Please design the lower arm of a palletizing robot. It swings from 40° back to 85° forward about the shoulder and carries the elbow 1,250 mm away. Take x along the arm from the shoulder axis, y forward, s sideways.

Both reducers offer their faces at s = 84: the shoulder's 280 across with 18 M16 threads within a 236 circle, the elbow's 250 across with nine on a 184 circle. On the elbow's far side a 220 flange with a 60 pilot seats at s = 125 and shares those nine screws. A link turning on it passes at s = 222. The forearm's fold ends on a 50 × 24 pad, 20 thick, which two M6 screws hold to a lug on this arm; the pad's foot is at x = 1,023, y = -20, s = 70.

A balance spring's eye, 44 wide, is pinned on 35 mm at x = -43, y = -238, s = 149 and pulls 18 kN, or 112 when the arm meets its forward stop. Cables in a 36 mm conduit enter at the hub and leave near the elbow. The shoulder drive peaks at 17.5 kN m. We build 200 a year.

Two drives bolt to one side of this arm, so it is twisted as well as bent, and a closed box suits both. I cast it in ductile iron round a long core. The shank is about 268 × 134 with 10 mm walls and large corner radii. Its section modulus is about 450,000 mm³, so 17.5 kN m gives 40 MPa.

The core rests on the prints of three 70 mm holes and a hatch. These lie in the side walls on the arm's middle line, where bending stress is least, and rubber plugs and a plate close them. The cables run through the same room, entering and leaving by 54 mm holes.

The hub is open on the outside, with six ribs round a 38 thick floor, so every shoulder screw can be reached. The head has a recess for the flange. Two ears stand 66 apart for the spring's eye, 11 clear on each side, and are bored through together.

The model, in CadQuery:

```python
"""Lower arm."""

import math
import cadquery as cq

LOWER_ARM = 1250
LUG = (-43, -238)  # the balancer's pin: along the lower arm, and forward of it
ARM_S = 149  # middle of the lower arm and of the balancer
DRAFT, STOCK = 2, 3  # degrees; machining stock on castings
PITCH = {5: 0.8, 6: 1, 8: 1.25}
TAP_DRILL = {5: 4.2, 6: 5, 8: 6.8}
CLEARANCE = {16: 17.5}
TAPER_PLUGS = {16: (1.5, 10)}  # DIN 906: pitch and length
DOWEL = 10
ZERO_PIN = 8
CENTRE = [(0, 0)]


def polar(radius, angle, about=(0, 0)):
    return (about[0] + radius * math.cos(math.radians(angle)), about[1] + radius * math.sin(math.radians(angle)))


def circle_of(count, radius, first=0, about=(0, 0)):
    return [polar(radius, first + 360 * k / count, about) for k in range(count)]


def groups_of(count, first, pattern):
    """A group of (radius, angle) holes, repeated round the axis."""
    return [polar(r, first + a + 360 * k / count) for k in range(count) for r, a in pattern]


def corners_of(x, y, about=(0, 0)):
    return [(about[0] + i * x, about[1] + j * y) for i, j in ((1, 1), (-1, 1), (-1, -1), (1, -1))]


def plus(a, b):
    return (a[0] + b[0], a[1] + b[1])


CONDUIT_HOLE = 54

# the reducers' carriers, with the gauge pin's hole in the case: radius and angle
J2_CARRIER, J2_DOWEL, J2_ZERO = 280, (106, 0), (154, 210)
J2_OUT_HOLES = groups_of(3, 60, [(118, -19.5), (118, -6.5), (118, 6.5), (118, 19.5), (88, -9), (88, 9)])
J3_CARRIER, J3_DOWEL, J3_ZERO = 250, polar(106, 60), (136, 90)
J3_OUT_HOLES = groups_of(3, 0, [(92, -18), (92, 0), (92, 18)])
PILOT_DEPTH = 4  # of a carrier in its link
ROLLER_BEARING = (35, 72, 28)  # BS2-2207-2RS, sealed and self-aligning, in the balancer's eye and at its trunnions
ARM_INNER, ARM_OUTER = 80, 218
ARM_WALL, ARM_ROOM = 10, (196, 1092)
ARM_ROWS = [(x, -half, half, 84, ARM_OUTER, r)
            for x, half, r in ((50, 176, 30), (120, 163, 38), (200, 151, 42), (350, 143, 42), (850, 134, 42), (1000, 132, 42), (1100, 134, 40), (1170, 143, 36),
                               (1230, 150, 30))]
ARM_CREASE, HEAD_TIP = 985, 178
HUB_R, HUB_OPENING, HUB_FLOOR, HUB_RIB_TOP, HUB_EYE_R = 190, 173, 122, 182, 62
HEAD_R, HEAD_RECESS, HEAD_FLOOR, SPARE_THREAD = 168, 146, 125, (167.7, 133)
EAR_R, EAR_GAP = 50, 66
ARM_PLUGS, ARM_PADS = (367, 865), (273, 936)
PLUG_D = 70
HATCH_AT, HATCH, HATCH_SCREWS = 470, (200, 110), (88, 43)
HUB_PORT_S, HEAD_PORT, HEAD_PORT_S = 174, 1050, 143
PORT_PAD, PORT_FACE, FITTING_SCREWS = (104, 64), -137, [(-40, 0), (40, 0)]
HEAD_DRAIN = (50, 300, 102)  # J3's grease leaves past the carrier, and through the head's rim: radius, angle and s
FOLD_R = 227
FOLD_LUG = (50, 40)
FOLD_PAD = (50, 24, 20)
FOLD_SCREWS = [(-15, 0), (15, 0)]
STUB_FLANGE_D = 220
STUB_PILOT = 60


def outline(*corners):
    """A sketch through (x, y) or (x, y, radius) corners."""
    points = [c[:2] for c in corners]
    sketch = cq.Sketch().polygon([*points, points[0]])
    for x, y, radius in (c for c in corners if len(c) > 2):
        sketch = sketch.reset().vertices(cq.selectors.NearestToPointSelector((x, y, 0))).fillet(radius)
    return sketch.reset()


def oblong(length, width, radius, at=(0, 0)):
    return outline(*[(*c, radius) for c in corners_of(length / 2, width / 2, at)])


def drafted(sketch, z0, z1):
    """The sketch at z0, drawn to z1 with draft."""
    body = cq.Workplane("XY").placeSketch(sketch).extrude(abs(z1 - z0), taper=DRAFT)
    return (body if z1 > z0 else body.mirror("XY")).translate((0, 0, z0))


def prism(sketch, z0, z1, plane="XY"):
    return cq.Workplane(plane).workplane(offset=z0).placeSketch(sketch).extrude(z1 - z0)


def rod_of(d, z0, z1, at=(0, 0), plane="XY"):
    return cq.Workplane(plane).workplane(offset=z0).moveTo(*at).circle(d / 2).extrude(z1 - z0)


def revolved(*corners, at=(0, 0)):
    """A body about z through (radius, z) or (radius, z, corner radius)."""
    return cq.Workplane("XZ").placeSketch(outline(*corners)).revolve(360, (0, 0, 0), (0, 1, 0)).translate((*at, 0))


def cone_of(d0, d1, z0, z1, at=(0, 0)):
    return revolved((0, z0), (d0 / 2, z0), (d1 / 2, z1), (0, z1), at=at)


def boss(r, z0, z1, parting, at=(0, 0), edge=5):
    """A round boss with rounded rims, drafted away from the parting."""
    radius = lambda z: r - abs(z - parting) * math.tan(math.radians(DRAFT - 0.5))
    return revolved((0, z0), (radius(z0), z0, edge), (r, parting), (radius(z1), z1, edge), (0, z1), at=at)


def seat(d, floor, top, lead=0):
    """A round face, recess or bore from top down to floor. lead: lead-in chamfer; a seat that has one is a fit."""
    r, above = d / 2, top + 0.5
    mouth = [(r, top - lead), (r + lead + 0.5, above)] if lead else [(r, above)]
    return revolved((0, floor), (r, floor), *mouth, (0, above))


def flat(size, floor, top):
    """A rectangle with the cutter's round corners, faced from top down to floor."""
    return prism(oblong(*size, 10), floor, top + 1)


def drilled(d, top, depth, tap=0, thread=0, ream=False, point=140):
    """Drilled to full diameter for depth; tap is the thread and thread its length."""
    r, above, bottom = d / 2, top + 0.5, top - depth
    wall = [(r, above)]
    if tap:
        wall = [(r, top - thread), (tap / 2, top - thread), (tap / 2, above)]
    if ream:  # the reamer stops short of the drill's point
        wall, r = [(r - 0.15, bottom + 0.5), (r, bottom + 0.5), (r, above)], r - 0.15
    return revolved((0, bottom - r / math.tan(math.radians(point / 2))), (r, bottom), *wall, (0, above))


def tapped(m, top, thread):
    return drilled(TAP_DRILL[m], top, thread + 2 * PITCH[m], m, thread)


def through(m, top, length):
    return drilled(CLEARANCE[m], top, length + 1)


def doweled(top, depth, d=DOWEL):
    return drilled(d, top, depth, ream=True)


def plugged(m, top, depth):
    """A passage whose mouth takes a taper plug."""
    return drilled(m - TAPER_PLUGS[m][0], top, depth, m, min(TAPER_PLUGS[m][1] + 4, depth), point=118)


def radial(angle, about=(0, 0)):
    """A side that faces outward from the z axis; its y is the piece's z."""
    return cq.Plane((*about, 0), (*polar(1, angle + 90), 0), (*polar(1, angle), 0))


UP, DOWN = cq.Plane.named("XY"), cq.Plane((0, 0, 0), (1, 0, 0), (0, 0, -1))
LEFT, RIGHT = cq.Plane.named("XZ"), cq.Plane((0, 0, 0), (1, 0, 0), (0, 1, 0))


def flipped(points):
    """The same places, seen from the other side."""
    return [(x, -y) for x, y in points]


def row_at(rows, x):
    """The section at x, on curves that pass through the rows and never overshoot them."""
    k = max(i for i in range(len(rows) - 1) if rows[i][0] <= x)
    rate = lambda i, j: (rows[i + 1][j] - rows[i][j]) / (rows[i + 1][0] - rows[i][0])

    def slope(i, j):
        p, q = rate(max(i - 1, 0), j), rate(min(i, len(rows) - 2), j)
        return 2 * p * q / (p + q) if p * q > 0 else 0

    h = rows[k + 1][0] - rows[k][0]
    t = (x - rows[k][0]) / h
    return [(1 + 2 * t) * (1 - t) ** 2 * rows[k][j] + t * (1 - t) ** 2 * h * slope(k, j) + t * t * (3 - 2 * t) * rows[k + 1][j]
            + t * t * (t - 1) * h * slope(k + 1, j) for j in range(1, 6)]


def lofted(rows, parting, wall=0, span=None, count=20):
    """A limb along x with rounded corners and drafted flanks; with wall, the room inside it."""
    x0, x1 = span or (rows[0][0], rows[-1][0])
    lean, sections = math.tan(math.radians(DRAFT)), []
    for x in (x0 + (x1 - x0) * k / (count - 1) for k in range(count)):
        y0, y1, z0, z1, r = (v + wall * way for v, way in zip(row_at(rows, x), (1, -1, 1, -1, -1)))
        quarters = []
        for y, z, i, j in ((y1, z1, 1, 1), (y0, z1, -1, 1), (y0, z0, -1, -1), (y1, z0, 1, -1)):
            cy, cz = y - i * (r + lean * abs(z - j * r - parting)), z - j * r
            points = [(y, parting), *[(cy + i * r * math.cos(a), cz + j * r * math.sin(a)) for a in (lean, math.pi / 4, math.pi / 2)]]
            quarters.append(points if i == j else points[::-1])
        section = cq.Workplane("YZ", origin=(x, 0, 0)).moveTo(y1, parting)
        for rising, falling in (quarters[:2], quarters[2:]):
            section = (section.lineTo(*rising[1]).threePointArc(rising[2], rising[3])
                       .lineTo(*falling[0]).threePointArc(falling[1], falling[2]).lineTo(*falling[3]))
        sections.append(section.close().val())
    return cq.Workplane(obj=cq.Solid.makeLoft(sections))


HEAD_AT = (LOWER_ARM, 0)
EAR_FACE, ARM_FLANK = ARM_OUTER, ARM_ROWS[0][3]
FOLD_X, FOLD_S = LOWER_ARM - FOLD_R, ARM_FLANK - 2 - FOLD_PAD[1] / 2  # the middle of the pad


def lower_arm_skin():
    ear = outline((-134, -116), (*polar(EAR_R * 1.42, -138, LUG), EAR_R - 2), (*polar(EAR_R * 1.42, -40, LUG), EAR_R - 2), (70, -160))
    end = LOWER_ARM + HEAD_R + 5
    skin = (
        lofted(ARM_ROWS, ARM_S)
        .union(boss(HEAD_R, ARM_INNER - STOCK, ARM_OUTER + 2, ARM_S, HEAD_AT))
        .cut(prism(outline((ARM_CREASE - 40, ARM_OUTER + 3.7), (end, HEAD_TIP), (end, ARM_OUTER + 10), (ARM_CREASE - 40, ARM_OUTER + 10)), -200, 200, "XZ"))
        .union(boss(HUB_R, ARM_INNER - STOCK, ARM_OUTER + 2, ARM_S))
        .union(drafted(ear, ARM_S - EAR_GAP / 2, ARM_INNER + 2))
        .union(drafted(ear, ARM_S + EAR_GAP / 2, EAR_FACE - 3))
        .union(cone_of(2 * EAR_R - 11, 2 * EAR_R - 12, EAR_FACE - 6, EAR_FACE + STOCK, LUG))
    )
    for x in ARM_PADS:
        skin = skin.union(drafted(oblong(36, 66, 17, (x, 0)), ARM_OUTER - 2, ARM_OUTER + 9))
    skin = skin.union(drafted(oblong(FOLD_LUG[0], FOLD_LUG[1] + STOCK, 4, (FOLD_X, (STOCK - FOLD_LUG[1]) / 2 - FOLD_PAD[2])),
                              ARM_FLANK + 1, FOLD_S - FOLD_PAD[1] / 2 - 1))
    spread = 12 * math.tan(math.radians(10))
    skin = skin.union(
        cq.Workplane("XZ", origin=(HEAD_PORT, PORT_FACE + 12, HEAD_PORT_S))
        .placeSketch(oblong(PORT_PAD[0] + 2 * spread, PORT_PAD[1] + 2 * spread, 20 + spread),
                     oblong(*PORT_PAD, 20).moved(cq.Location((0, 0, 12))))
        .loft()
    )
    # the open hub with its six ribs, and the recess in the head
    skin = skin.cut(revolved((0, HUB_FLOOR + 1), (HUB_OPENING - 4, HUB_FLOOR + 1, 8), (HUB_OPENING, ARM_OUTER + 3), (0, ARM_OUTER + 3)))
    skin = skin.union(revolved((HUB_EYE_R - 15, HUB_FLOOR), (HUB_EYE_R + 1, HUB_FLOOR), (HUB_EYE_R - 1, HUB_RIB_TOP + 2, 4), (HUB_EYE_R - 13, HUB_RIB_TOP + 2, 4)))
    rib = prism(outline((-8, HUB_FLOOR), (8, HUB_FLOOR), (5.5, HUB_RIB_TOP, 4), (-5.5, HUB_RIB_TOP, 4)), HUB_EYE_R - 7, HUB_OPENING + 4, "YZ")
    for k in range(6):
        skin = skin.union(rib.rotate((0, 0, 0), (0, 0, 1), 30 + 60 * k))
    skin = skin.cut(revolved((0, HEAD_FLOOR + STOCK), (HEAD_RECESS, HEAD_FLOOR + STOCK, 5), (HEAD_RECESS + 3, ARM_OUTER), (0, ARM_OUTER), at=HEAD_AT))
    for at in ((0, 0), HEAD_AT):
        skin = skin.cut(cone_of(128, 124, ARM_INNER - STOCK - 1, ARM_INNER + 12, at))
    return skin


def lower_arm_core():
    """The room in the shank, with the holes that carry its core and its cables."""
    rows = [(*row[:4], row[4] - max(row[0] - ARM_CREASE + 60, 0) * 0.1, row[5]) for row in ARM_ROWS]
    return (
        lofted(rows, ARM_S, ARM_WALL, ARM_ROOM)
        .union(rod_of(PLUG_D, ARM_S, ARM_OUTER + 1, (ARM_PLUGS[0], 0)))
        .union(rod_of(PLUG_D, ARM_INNER, ARM_OUTER + 1, (ARM_PLUGS[1], 0)))
        .union(prism(oblong(HATCH[0] - 50, HATCH[1] - 44, 20, (HATCH_AT, 0)), ARM_INNER, ARM_S))
        .union(rod_of(CONDUIT_HOLE, HUB_OPENING - 12, ARM_ROOM[0] + 20, (0, HUB_PORT_S), "YZ"))
        .union(rod_of(CONDUIT_HOLE, 90, 150, (HEAD_PORT, HEAD_PORT_S), "XZ"))
    )


def carrier_seat(carrier, dowel, r, at):
    return [(seat(2 * r + 2, -ARM_INNER, STOCK - ARM_INNER), [at]),
            (seat(carrier, -ARM_INNER - PILOT_DEPTH, -ARM_INNER, lead=1), [at]),
            (doweled(-ARM_INNER - PILOT_DEPTH, 17), flipped([plus(at, dowel)]))]


HEAD_SCREWS = [plus(HEAD_AT, spot) for spot in J3_OUT_HOLES]
HATCH_HOLES = corners_of(*HATCH_SCREWS, (HATCH_AT, 0))
LUG_SCREWS = circle_of(6, 32, 30)
LOWER_ARM_SIDES = [
    # inner side
    (DOWN, [*carrier_seat(J2_CARRIER, J2_DOWEL, HUB_R, (0, 0)),
            *carrier_seat(J3_CARRIER, J3_DOWEL, HEAD_R, HEAD_AT),
            (tapped(5, -ARM_FLANK, ARM_WALL + 2), HATCH_HOLES),
            (flat((FOLD_LUG[0] + 30, 2 * FOLD_PAD[2]), 2 - ARM_FLANK, FOLD_PAD[1] / 2 + 1 - FOLD_S), [(FOLD_X, 0)]),  # flank of the stop lug
            (doweled(-ARM_INNER, HEAD_FLOOR + STOCK + 2 - ARM_INNER, ZERO_PIN),
             flipped([polar(J2_ZERO[0], J2_ZERO[1] - 90), polar(J3_ZERO[0], J3_ZERO[1] + 90, HEAD_AT)])),
            (drilled(10, -ARM_INNER - 12, 12), flipped([polar(*HEAD_DRAIN[:2], HEAD_AT)]))]),
    # outer side
    (UP, [(seat(26, HUB_FLOOR, HUB_FLOOR + 1), J2_OUT_HOLES),  # spot faces
          (through(16, HUB_FLOOR, HUB_FLOOR - ARM_INNER - PILOT_DEPTH), J2_OUT_HOLES),
          (plugged(16, HUB_FLOOR + 1, HUB_FLOOR - ARM_INNER - 10), CENTRE),  # J2's grease leaves here
          (seat(STUB_FLANGE_D + 8, HEAD_FLOOR, HEAD_FLOOR + STOCK), [HEAD_AT]),
          (seat(STUB_PILOT, HEAD_FLOOR - 6, HEAD_FLOOR, lead=1), [HEAD_AT]),  # pilot for the stub shaft
          (through(16, HEAD_FLOOR, HEAD_FLOOR - ARM_INNER - PILOT_DEPTH), HEAD_SCREWS),
          (seat(2 * EAR_R - 4, EAR_FACE, EAR_FACE + STOCK), [LUG]),
          (seat(ROLLER_BEARING[0], ARM_INNER + 1, EAR_FACE, lead=1), [LUG]),  # bore through both ears
          (tapped(6, EAR_FACE, 16), [plus(LUG, spot) for spot in LUG_SCREWS]),
          (tapped(6, ARM_OUTER + 9, 12), [(x, y) for x in ARM_PADS for y in (-16, 16)])]),
    # front
    (RIGHT, [(tapped(8, SPARE_THREAD[0], 16), [(LOWER_ARM, -SPARE_THREAD[1])]),
             (tapped(6, -FOLD_PAD[2], 15), [plus((FOLD_X, -FOLD_S), spot) for spot in FOLD_SCREWS])]),
    # back
    (LEFT, [(tapped(6, -PORT_FACE, 18), [plus((HEAD_PORT, HEAD_PORT_S), spot) for spot in FITTING_SCREWS])]),
    # drain
    (radial(HEAD_DRAIN[1], HEAD_AT), [(plugged(16, HEAD_R - 1, HEAD_R + 7 - HEAD_DRAIN[0]), [(0, HEAD_DRAIN[2])])]),
]

piece = lower_arm_skin().cut(lower_arm_core())
for plane, cuts in LOWER_ARM_SIDES:
    for tool, at in cuts:
        piece = piece.cut(cq.Workplane(plane).pushPoints(at).eachpoint(lambda loc: tool.val().moved(loc), True))

result = piece
```
